Half of a toy's gear case, 20,000 a year. The gears must be visible. Datum: output shaft axis, x forward, z up, depth from the split.
- Other half: ST2.2 screws and 3.7 × 1.1 mm spigots at (22.6, 16.6), (33.3, -7.4), (-14, -3).
- Fixed 2 mm gear pins: (23.2, 2.6) to depth 11.4; (11.9, -1.3) to 8.6; (7.0, 9.7) to 4.7. Backs of their gears: 9.2, 6.0, 2.2.
- Motor at (33.2, 5.7), face on the split: boss 6.15 × 1.7 mm, shaft tip at 9.4. Its pinion drives the first gear, 17.6 mm across.
- Shaft bush, 4.8 mm, from outside: inner end at 10.7. Frame bearings start at 17.4.
- Frame: flat pad at z 18.5, ST2.2 screw from below at x 6.3, depth 14.5.
- The output gear's back lies 5.7 mm beyond the split and must not drift this way.

The output stalls at 0.52 N m.

Everything here hangs on the pins staying parallel and at their distances, so one moulding holds their seats, the motor's boss and the bush. It is transparent ABS from a polished mould, with 1.5 mm walls.

Each pin has a blind 2.02 mm seat in a boss that ends 0.2 mm from its gear. The seat runs 0.3 mm past the pin, so a long pin cannot hold the case open. The motor's boss sits in a cradle, cut away where the first gear turns. A small blister leaves 1.4 mm beyond the shaft's tip.

The bush slips into a 4.9 mm seat up to a shoulder, and the boss round it ends at 15.7 mm, clear of the frame's bearings. Half a tube reaches 5.5 mm past the split and stops the output gear 0.2 mm from its place. It is open on the side of the other gears. Recesses in three lugs take the spigots, and a 1.8 mm ear meets the frame's pad.

CAD program (CadQuery, mm):

```python
"""Near case. z is the depth from the split and y is up, but x runs backward: it is the brief's x with the sign changed.
Stations along the shaft count from the vehicle's middle, 2.9 mm beyond the split; this half lies on the minus side.
"""

import math
import cadquery as cq

DRAFT = 1.0  # usual draft, degrees
LEAST_DRAFT = 0.6  # on the case's walls, the pin bosses, the ear and faces that bear
SLOPE, LEAST_SLOPE = math.tan(math.radians(DRAFT)), math.tan(math.radians(LEAST_DRAFT))
BORE_LEAD_IN = 0.2
BLEND = 0.4
PIVOT = (0, 0)


def polar(radius, angle, about=(0, 0)):
    return about[0] + radius * math.cos(math.radians(angle)), about[1] + radius * math.sin(math.radians(angle))


SMALL_CLEAR = 2.4
DOME_X = -6.3
DOME_Y = 17.4
PAD_Z = 18.5
BUSH_FROM = 13.6
MODULE = 0.5
SHIFT = 0.35
TIP_RELIEF = 0.04
MOTOR_TEETH, FIRST_TEETH, SMALL_TEETH, LARGE_TEETH = 8, 34, 12, 36
CLOSER = 0.04  # the centres stand this much short, as the load pushes each pair apart by its play
STAGE, FIRST_STAGE = MODULE * (SMALL_TEETH + LARGE_TEETH) / 2 - CLOSER, MODULE * (MOTOR_TEETH + FIRST_TEETH) / 2 - CLOSER
PIN_B_ANGLE, PIN_D_ANGLE, PIN_C_ANGLE, MOTOR_ANGLE = 186, 126, 161, 163
PIN_B = polar(STAGE, PIN_B_ANGLE)  # second and fourth gear
PIN_D = polar(STAGE, PIN_D_ANGLE)  # third gear
PIN_C = polar(STAGE, PIN_C_ANGLE, PIN_B)  # first gear
MOTOR_AT = polar(FIRST_STAGE, MOTOR_ANGLE, PIN_C)
GEAR_L = 6.9
GEAR_Y, GEAR_STEP, GEAR_PLAY, STACK_PLAY = -12.1, 3.2, 0.2, 0.1  # first gear; from a gear's back to the next one's; end play to a boss, and between two gears on one pin
SECOND_Y = GEAR_Y + GEAR_STEP
FOURTH_Y = SECOND_Y + GEAR_L + STACK_PLAY
THIRD_Y = FOURTH_Y - GEAR_STEP
COLLAR_H = 0.3
OUTPUT_GAP = 1.3
OUTPUT_Y = THIRD_Y + GEAR_L - COLLAR_H + OUTPUT_GAP
PIN, PIN_SEAT, SHORT_PIN, LONG_PIN = 2, 2.02, 12, 24  # ISO 2338
PIN_ROOM = 0.3  # beyond each end of a pin: the seats take the longest that ISO 2338 allows
PIN_BOSS_D = {SHORT_PIN: 4.2, LONG_PIN: 4.8}
PINS = [(PIN_C, -14.3, SHORT_PIN, GEAR_Y),
        (PIN_D, -7.6, SHORT_PIN, THIRD_Y),
        (PIN_B, -11.5, LONG_PIN, SECOND_Y)]
MOTOR_BOSS_D = 6.15
CASE_Y, CASE_SPLIT, CASE_WALL = 14, -2.9, 1.5
CASE_OUTLINE = [(11.4, -8.5), (11.4, 11), (2.5, 20.9), (-13, 20.9), (-19.5, 14), (-33.5, 14), (-39.2, 8.5), (-39.2, 2), (-34.5, -3.2), (-29.5, -7), (-27, -12.7), (7.2, -12.7)]
CASE_ROUND, CASE_RIB_T, CASE_RIB_H = 2.4, 0.9, 1.2
CASE_RIBS = [[(-17, -10.8), (-24.5, -10.8), (-24.5, -4.5), (-17, -4.5), (-17, -10.8), (4, -10.8)], [(-17, -8), (-5, -8)], [(-5, -10.8), (-5, -2.5)]]  # on the near half's face
BUSH_SEAT, BUSH_LAND, BUSH_BOSS_D, BUSH_BOSS_OUT, SHAFT_HOLE = 4.9, 2.8, 7.4, 18.6, 4  # a bush slips in up to a shoulder, and a sprocket on the shaft, outside it, keeps it there
STOP_D, STOP_BORE = 7, 4.6  # the output gear's stop
CASE_SCREWS = [((-22.6, 16.6), -80), ((-33.3, -7.4), 53), ((14, -3), 180)]  # place, and the way to the wall
CASE_LUG_D, CASE_LUG_REACH, NEAR_LUG_H = 5.8, 2.4, 2.8
SPIGOT_D, SPIGOT_H, SPIGOT_PLAY = 3.7, 1.1, 0.04  # on each far lug: they locate the near half
EAR_W, EAR_T, EAR_Y = 7, 1.8, 19.7
CRADLE_R, BOSS_PLAY, SHAFT_RELIEF = 6.4, 0.03, 1.2


def cone(at, z1, r1, z2, r2):
    """A cone along z at a point, from radius r1 at z1 to r2 at z2."""
    return cq.Solid.makeCone(r1, r2, abs(z2 - z1), cq.Vector(at[0], at[1], z1), cq.Vector(0, 0, z2 - z1))


def cylinder(at, z, d, height):
    return cq.Workplane("XY", origin=(at[0], at[1], z)).circle(d / 2).extrude(height)


def post(d, at, root, end, slope=SLOPE):
    """A drafted round boss from its root to its free end, d across at the free end."""
    return cone(at, root, d / 2 + slope * abs(end - root), end, d / 2)


def tip_radius(teeth, module=MODULE):
    return module * (teeth / 2 + 1 + (SHIFT if teeth <= SMALL_TEETH else -SHIFT)) - TIP_RELIEF * (teeth < LARGE_TEETH)


def bore_lead_in(d, at, z, way=1):
    return cone(at, z, d / 2 + BORE_LEAD_IN, z + way * BORE_LEAD_IN, d / 2)


def case_body(wall=0):
    """The drafted outside of the case half or, with a wall, the room inside that wall."""
    depth = CASE_Y + CASE_SPLIT - wall
    plans = []
    for z in (0, depth):
        inset = wall + LEAST_SLOPE * z
        plan = cq.Wire.makePolygon([cq.Vector(x, y, z) for x, y in CASE_OUTLINE], close=True)
        plan = plan.offset2D(-inset - 1, "intersection")[0].offset2D(1, "intersection")[0]
        plans.append(plan.fillet2D(CASE_ROUND - inset, plan.Vertices()))
    return cq.Workplane(obj=cq.Solid.makeLoft(plans, True))


def output_stop(floor, tip):
    """Half a tube round the shaft, from the near half's floor to the output gear's hub. It is open toward the other gears."""
    lean = LEAST_SLOPE * (floor - tip)
    opening = (
        cq.Workplane("XZ")
        .polyline([(0, tip), (STOP_D, tip), (STOP_D, floor), (lean, floor)])
        .close()
        .extrude(STOP_D, both=True)
        .rotate((0, 0, 0), (0, 0, 1), (PIN_B_ANGLE + PIN_D_ANGLE) / 2)
    )
    return (
        cq.Workplane(obj=post(STOP_D, PIVOT, floor, tip, LEAST_SLOPE))
        .cut(cone(PIVOT, floor, STOP_BORE / 2 - lean, tip, STOP_BORE / 2))
        .cut(opening)
    )


def bush_seat(shoulder):
    """The core of a bush's seat, from its shoulder outward."""
    deep = BUSH_BOSS_OUT - BUSH_FROM
    return (
        cq.Workplane("XZ", origin=(0, 0, shoulder))
        .polyline([(0, 0), (BUSH_SEAT / 2, 0), (BUSH_SEAT / 2, BUSH_LAND), (BUSH_SEAT / 2 + LEAST_SLOPE * (deep - BUSH_LAND), deep), (0, deep)])
        .close()
        .revolve(360, (0, 0, 0), (0, 1, 0))
    )


def height(y):
    """A station along the shaft as a height over the split."""
    return CASE_SPLIT - y


depth = height(-CASE_Y)
floor = depth - CASE_WALL / 2

reach = EAR_Y - CASE_Y + CASE_WALL / 2
ear = (
    cq.Workplane("XY", origin=(DOME_X, PAD_Z - (EAR_T / 2 - 0.03), floor))
    .rect(EAR_W, EAR_T)
    .extrude(reach, taper=LEAST_DRAFT)
    .cut(
        cq.Workplane("XZ", origin=(DOME_X, PAD_Z, depth + DOME_Y - CASE_Y))
        .circle(SMALL_CLEAR / 2)
        .extrude(2 * EAR_T, both=True)
    )
)

half = case_body().union(ear)
for at, way in CASE_SCREWS:
    half = half.union(
        cq.Workplane("XY")
        .pushPoints([polar(CASE_LUG_REACH / 2, way, at)])
        .slot2D(CASE_LUG_REACH + CASE_LUG_D, CASE_LUG_D, way)
        .extrude(NEAR_LUG_H, taper=DRAFT)
    )
half = half.cut(case_body(CASE_WALL).faces(">Z").edges().fillet(BLEND))

# a cradle for the motor's boss, open toward the first gear, and a blister over the shaft's end
cradle = (
    cq.Workplane(obj=post(2 * CRADLE_R, MOTOR_AT, floor, 0))
    .cut(cone(PIN_C, depth, tip_radius(FIRST_TEETH) + 0.5, 0, tip_radius(FIRST_TEETH) + 0.7))
    .intersect(case_body(CASE_WALL / 2))
)
bore, deep = MOTOR_BOSS_D / 2 + BOSS_PLAY, depth - CASE_WALL + SHAFT_RELIEF
half = (
    half.union(cradle)
    .union(post(MOTOR_BOSS_D + 2 * CASE_WALL, MOTOR_AT, floor, deep + CASE_WALL))
    .cut(cone(MOTOR_AT, 0, bore, deep, bore - LEAST_SLOPE * deep))
    .union(output_stop(floor, height(OUTPUT_Y - GEAR_PLAY)))
)

ribs = cq.Workplane("XY")
for rib in CASE_RIBS:
    for a, b in zip(rib, rib[1:]):
        ribs = ribs.union(
            cq.Workplane("XY", origin=((a[0] + b[0]) / 2, (a[1] + b[1]) / 2, floor))
            .rect(abs(b[0] - a[0]) + CASE_RIB_T, abs(b[1] - a[1]) + CASE_RIB_T)
            .extrude(depth + CASE_RIB_H - floor)
        )
half = half.union(ribs)

# bosses for the gear pins and the bush
for at, start, length, gear in PINS:
    face = height(gear) + GEAR_PLAY
    seat = height(start) + PIN_ROOM
    half = half.union(post(PIN_BOSS_D[length], at, floor, face, LEAST_SLOPE))
    if seat > depth - 1:
        half = half.union(post(PIN_BOSS_D[length], at, floor, seat + 1))
    elif seat < depth - 3:  # cored from outside
        half = half.cut(cone(at, seat + 1.2, PIN / 2, depth + 1.2, PIN / 2 + SLOPE * (depth - seat)))
    half = half.cut(cylinder(at, face, PIN_SEAT, seat - face)).cut(bore_lead_in(PIN_SEAT, at, face))

shoulder, bush_end = height(-BUSH_FROM), height(-BUSH_BOSS_OUT)
half = (
    half.union(post(BUSH_BOSS_D, PIVOT, floor, bush_end))
    .cut(bush_seat(shoulder))
    .cut(cylinder(PIVOT, shoulder - CASE_WALL, SHAFT_HOLE, CASE_WALL))
    .cut(bore_lead_in(BUSH_SEAT, PIVOT, bush_end, -1))
)

# spigots and screw holes
for at, way in CASE_SCREWS:
    half = (
        half.cut(cylinder(at, 0, SMALL_CLEAR, NEAR_LUG_H))
        .cut(cylinder(at, 0, SPIGOT_D + SPIGOT_PLAY, SPIGOT_H + 0.1))
        .cut(bore_lead_in(SPIGOT_D + SPIGOT_PLAY, at, 0))
    )

result = half
```
